The last gear of a TT gear motor also has to carry the wheel, on a standard shaft end of 5.4 mm with 3.7 mm flats from z = 10.5 to 18.5, where z = 0 is the middle of the case. A 12-tooth pinion of module 0.5 and profile shift +0.3, on an axis 11 mm away, drives it up to z = 7.2 at a ratio near 2.7, another gear stops below it at z = 5.1, and the case wall from z = 8.1 to 9.4 has a 5.6 mm bearing hole. It must be joined firmly to a 2.5 mm steel pin on its axis, whose last 5.7 mm are squared to 2 mm, with their corners on a 2.4 mm circle, and end at z = 12.5; stall torque is 80 N mm, the wheel's load is 2.5 N at z = 27.3, and 40,000 are made a year.

Gear and shaft are one acetal moulding, so the 80 N mm passes no joint on its way to the wheel. Thirty-two teeth give the ratio and the centres. The gear lies from z = 5.3 to 7.5, which puts 1.9 mm of face in mesh. A 7 mm collar above it ends 0.2 mm under the case wall and takes the thrust.

Where the flats begin, the wheel bends the shaft with 2.5 × 16.8 = 42 N mm. With the socket taken out, about 9.6 mm³ of section modulus is left, so the stress is 4.4 MPa, even without the pin's help.

The socket grips the pin on two short lands, one round and one square, each 0.05 mm tight. A tapered square turns the pin into line first, and the lands bite only over the last 1.3 mm or so. Three curved slots core out the web, and the gate sits in a dimple between two of them.

The part in CadQuery (millimetres):

```python
"""Output gear."""

import math
import cadquery as cq

CASE_W = 18.8
WALL = 1.3
PIN_DRAFT = 0.55
PRESS = 0.05
SEAT = 0.1
SHAFT_FLOAT = 0.2
GATE_SINK_D = 2.2
GATE_SINK = 0.4
MODULE = 0.5
PRESSURE_ANGLE = 20
BACKLASH = 0.1
SLOW_WHEEL = (32, -0.3, 16.9, 14.4)
OUTPUT_Z = 5.3
OUTPUT_FACE = 2.2
WEB_SLOTS, WEB_SLOT_R, WEB_SLOT_W, WEB_SLOT_ANGLE = 3, 5.3, 1, 65
SHAFT_D = 5.4
SHAFT_FLATS = 3.7
SHAFT_L = 37
FLAT_L = 8
END_BORE_D = 1.9
END_BORE_L = 5
COLLAR_D = 7
LEAD_IN = 0.3
OUTPUT_PIN_D = 2.5
OUTPUT_PIN_L = 25
SQUARE_AF = 2
SQUARE_L = 5.7
LAND_L = 1.5  # the land at the tip of the square; the round land loses 0.2 of this to the lead-in
FLOOR = CASE_W / 2 - WALL
FLAT_Z = SHAFT_L / 2 - FLAT_L


def polar(radius, degrees):
    return radius * math.cos(math.radians(degrees)), radius * math.sin(math.radians(degrees))


def lean(height, degrees):
    """How far a drafted face leans over that height."""
    return height * math.tan(math.radians(degrees))


def two_flats(plane, diameter, flats):
    r, y = diameter / 2, flats / 2
    x = math.sqrt(r**2 - y**2)
    return (
        plane.moveTo(-x, -y)
        .lineTo(x, -y)
        .threePointArc((r, 0), (x, y))
        .lineTo(-x, y)
        .threePointArc((-r, 0), (-x, -y))
        .close()
    )


def spur(plane, gear):
    """Involute outline with round roots and a tooth on +x."""
    teeth, shift, tip_d, root_d = gear
    pitch, alpha = MODULE * teeth / 2, math.radians(PRESSURE_ANGLE)
    base, tip, root = pitch * math.cos(alpha), tip_d / 2, root_d / 2
    middle = 0.55 * base + 0.45 * tip
    thickness = MODULE * (math.pi / 2 + 2 * shift * math.tan(alpha)) - BACKLASH / 2
    step = 360 / teeth

    def flank(radius, side, k):
        phi = math.acos(base / radius)
        angle = thickness / (2 * pitch) + math.tan(alpha) - alpha - math.tan(phi) + phi
        return polar(radius, k * step + side * math.degrees(angle))

    outline = plane.moveTo(*flank(base, -1, 0))
    for k in range(teeth):
        outline = (
            outline.threePointArc(flank(middle, -1, k), flank(tip, -1, k))
            .lineTo(*flank(tip, 1, k))
            .threePointArc(flank(middle, 1, k), flank(base, 1, k))
            .threePointArc(polar(root, (k + 0.5) * step), flank(base, -1, k + 1))
        )
    return outline.close()


def web_slot(plane):
    """Outline of the arc slot on +x."""
    inner, outer, end = WEB_SLOT_R - WEB_SLOT_W / 2, WEB_SLOT_R + WEB_SLOT_W / 2, WEB_SLOT_ANGLE / 2
    return (
        plane.moveTo(*polar(inner, -end))
        .threePointArc((inner, 0), polar(inner, end))
        .tangentArcPoint(polar(outer, end), relative=False)
        .threePointArc((outer, 0), polar(outer, -end))
        .tangentArcPoint(polar(inner, -end), relative=False)
        .close()
    )


def pin_socket(start):
    """The room for one end of the output pin, from its mouth at start. The tapered square turns the pin into line,
    and the two lands bite only over the last 1.3, when the output gear's teeth are already in mesh."""
    tip, tight = OUTPUT_PIN_L / 2, (OUTPUT_PIN_D - PRESS) / 2
    shoulder = tip - SQUARE_L + SEAT
    square = [
        (shoulder, OUTPUT_PIN_D + SEAT),
        (shoulder + 2 * LEAD_IN, SQUARE_AF + SEAT),
        (tip - LAND_L - LEAD_IN, SQUARE_AF + PRESS),
        (tip - LAND_L, SQUARE_AF - PRESS),
        (tip, SQUARE_AF - PRESS),
    ]
    sections = [cq.Workplane("XY", origin=(0, 0, z)).rect(across, across).val() for z, across in square]
    socket = cq.Workplane(obj=cq.Solid.makeLoft(sections, True)).intersect(
        cq.Workplane("XY").circle(tight).extrude(tip)
    )
    mouth = (
        cq.Workplane("XZ")
        .polyline([
            (0, start),
            (OUTPUT_PIN_D / 2 + LEAD_IN, start),
            (tight, start + LEAD_IN),
            (tight, shoulder),
            (0, shoulder),
        ])
        .close()
        .revolve(360, (0, 0), (0, 1))
    )
    return socket.union(mouth)


def shaft_end(collar):
    """One half of the output shaft, to its tip on +z, with a thrust collar that ends under the case's wall."""
    thrust = FLOOR - SHAFT_FLOAT
    flats = (
        two_flats(cq.Workplane("XY", origin=(0, 0, FLAT_Z)), SHAFT_D, SHAFT_FLATS)
        .extrude(FLAT_L, taper=PIN_DRAFT)
        .faces(">Z")
        .edges()
        .chamfer(LEAD_IN)
    )
    end_bore = cq.Solid.makeCone(
        END_BORE_D / 2,
        END_BORE_D / 2 - lean(END_BORE_L, PIN_DRAFT),
        END_BORE_L,
        pnt=cq.Vector(0, 0, SHAFT_L / 2),
        dir=cq.Vector(0, 0, -1),
    )
    return (
        cq.Workplane("XY", origin=(0, 0, thrust - collar))
        .circle(COLLAR_D / 2)
        .extrude(collar)
        .union(cq.Workplane("XY", origin=(0, 0, thrust)).circle(SHAFT_D / 2).extrude(FLAT_Z - thrust))
        .union(flats)
        .cut(cq.Workplane(obj=end_bore))
    )


base_plane = cq.Workplane("XY", origin=(0, 0, OUTPUT_Z))
gear = spur(base_plane, SLOW_WHEEL).extrude(OUTPUT_FACE)
slot = web_slot(cq.Workplane("XY", origin=(0, 0, OUTPUT_Z))).extrude(OUTPUT_FACE)
for k in range(WEB_SLOTS):
    gear = gear.cut(slot.rotate((0, 0, 0), (0, 0, 1), k * 360 / WEB_SLOTS))
gear = gear.union(shaft_end(FLOOR - SHAFT_FLOAT - OUTPUT_Z - OUTPUT_FACE)).cut(pin_socket(OUTPUT_Z))

# the gate lies between two slots, outside the end of the gear below
gate_sink = cq.Solid.makeCone(
    GATE_SINK_D / 2,
    GATE_SINK_D / 2 - GATE_SINK / 2,
    GATE_SINK,
    pnt=cq.Vector(-WEB_SLOT_R, 0, OUTPUT_Z),
)
result = gear.cut(cq.Workplane(obj=gate_sink))
```
